Stained slides are rinsed in running water in this bath. A robot lowers the racks in; users lift the bath out daily to wash it. Datum: the bath's centre, on top of the 2 mm plate it stands on.

- Plate: window 43.2 x 113.2 mm, corner radius 4. The floor below lies at z -27.
- Water: up to 2 L/min from a central spigot, 11.9 mm in diameter, its tip at z 3. Its O-ring, 12.7 mm over 1.5 mm cord, lies at z -1. Water leaves by overflowing into a basin below.
- Rack: hangs by 1.6 mm wire ears, level at z 111, between 61 and 70 mm from the centre at both ends. The slides start at z 29; wet at least 55 mm of them.
- Lifting hook: sweeps across at z 119, up to 40 mm from the centre lengthwise.
- Neighbours: baths 60 mm wide at 66.5 mm pitch, rims at z 110. Lengthwise there are 73 mm each way.

Only water and traces of stain and alcohol get in. 1,000 a year.

At 1,000 a year a mould pays. PP is enough for running water with traces of stain. Walls are 2 mm, with 1 degree of draft.

A 42 x 112 mm foot drops into the plate's window. In its floor a 12.3 mm socket slips over the spigot and squeezes the O-ring by (12.7 - 12.3) / 2 = 0.2 mm. A flared mouth leads the ring in.

Water leaves over a weir in each long side, 80 mm wide, with its edge at z 98. That wets 69 mm of each slide and lies 12 mm below the neighbours' rims. At 2 L/min the water stands only about 2 mm above the weirs: (0.000033 / (1.84 x 0.16))^(2/3) m. The top is 60 mm wide, so at least 6.5 mm stays open beside it for the falling water.

The side walls stop at z 110, 9 mm under the hook. Only the end walls rise, to z 131, as lipped grips for the fingers. A V in each, with its root at z 110, centres the rack's wire.

The model, in CadQuery:

```python
"""Wash tank."""

import math
import cadquery as cq

SIDES = (-1, 1)
TANK_W, TANK_L, TANK_H, TANK_WALL, TANK_R, TANK_DRAFT = 60, 132, 110, 2, 6, 1  # the weirs' edges lie 12 under the rim
GRIP_W, GRIP_H, GRIP_LIP, NOTCH, WEIR = 38, 21, (46, 5), 7, (80, 12)
TANK_TOP = TANK_H + GRIP_H
WELL_W = 42
WELL_L = 112
WELL_H = 4
SOCKET_D = 12.3
LEAD_IN = 1.5


def tub(top, bottom, w, l, r, floor_r):
    outline = cq.Sketch().rect(w, l).vertices().fillet(r)
    return (
        cq.Workplane("XY", origin=(0, 0, top))
        .placeSketch(outline)
        .extrude(bottom - top, taper=TANK_DRAFT)
        .faces("<Z")
        .edges()
        .fillet(floor_r)
    )


def tank_outside():
    body = tub(TANK_TOP, 0, TANK_W, TANK_L, TANK_R, 3)
    body = body.union(tub(0, -WELL_H, WELL_W, WELL_L, 4, 2))
    for s in SIDES:
        lip = cq.Workplane("XY", origin=(0, s * (TANK_L + GRIP_LIP[1] - 1) / 2, TANK_TOP)).rect(GRIP_LIP[0], GRIP_LIP[1] + 1)
        body = body.union(lip.extrude(-TANK_WALL - 0.5))
    return body


def seat_of_hanger():
    half = [(NOTCH, TANK_H + NOTCH), (NOTCH + 2, TANK_TOP - 4), (NOTCH + 2, TANK_TOP)]
    return (
        cq.Workplane("XZ", origin=(0, TANK_L, 0))
        .polyline([(0, TANK_H), *half, *[(-x, z) for x, z in half[::-1]]])
        .close()
        .extrude(2 * TANK_L)
    )


w, slope = TANK_WALL, 2 * math.tan(math.radians(TANK_DRAFT))

tank = tank_outside()
tank = tank.cut(tub(TANK_TOP, w, TANK_W - 2 * w, TANK_L - 2 * w, TANK_R - w, 1))
tank = tank.cut(tub(w, w - WELL_H, WELL_W - 2 * w, WELL_L - 2 * w, 4 - w, 1))

for s in SIDES:  # down to the rim, but for the grips
    corner = (s * (GRIP_W / 2 + 1), TANK_H)
    side = (
        cq.Workplane("XZ", origin=(0, TANK_L / 2, 0))
        .polyline([corner, (s * TANK_W, TANK_H), (s * TANK_W, TANK_TOP), (s * GRIP_W / 2, TANK_TOP)])
        .close()
        .extrude(TANK_L)
        .edges("|Y")
        .edges(cq.selectors.NearestToPointSelector((corner[0], 0, corner[1])))
        .fillet(2)
    )
    tank = tank.cut(side)

tank = tank.cut(seat_of_hanger())

# weirs in both sides, and the socket that slips over the spigot's O-ring
weirs = (
    cq.Workplane("YZ", origin=(-TANK_W / 2, 0, 0))
    .polyline([
        (-WEIR[0] / 2 - 2, TANK_H),
        (-WEIR[0] / 2, TANK_H - WEIR[1]),
        (WEIR[0] / 2, TANK_H - WEIR[1]),
        (WEIR[0] / 2 + 2, TANK_H),
    ])
    .close()
    .extrude(TANK_W)
    .edges("|X and <Z")
    .fillet(3)
)
tank = tank.cut(weirs)

socket = cq.Solid.makeCone(SOCKET_D / 2 + w, SOCKET_D / 2 + w - 3.5 * slope, 7, pnt=cq.Vector(0, 0, w - WELL_H))
bore = cq.Workplane("XY", origin=(0, 0, -WELL_H)).circle(SOCKET_D / 2).extrude(10)
lead_in = cq.Solid.makeCone(SOCKET_D / 2 + 0.8, SOCKET_D / 2, LEAD_IN, pnt=cq.Vector(0, 0, -WELL_H))
tank = tank.union(cq.Workplane(obj=socket)).cut(bore).cut(cq.Workplane(obj=lead_in))

result = tank
```
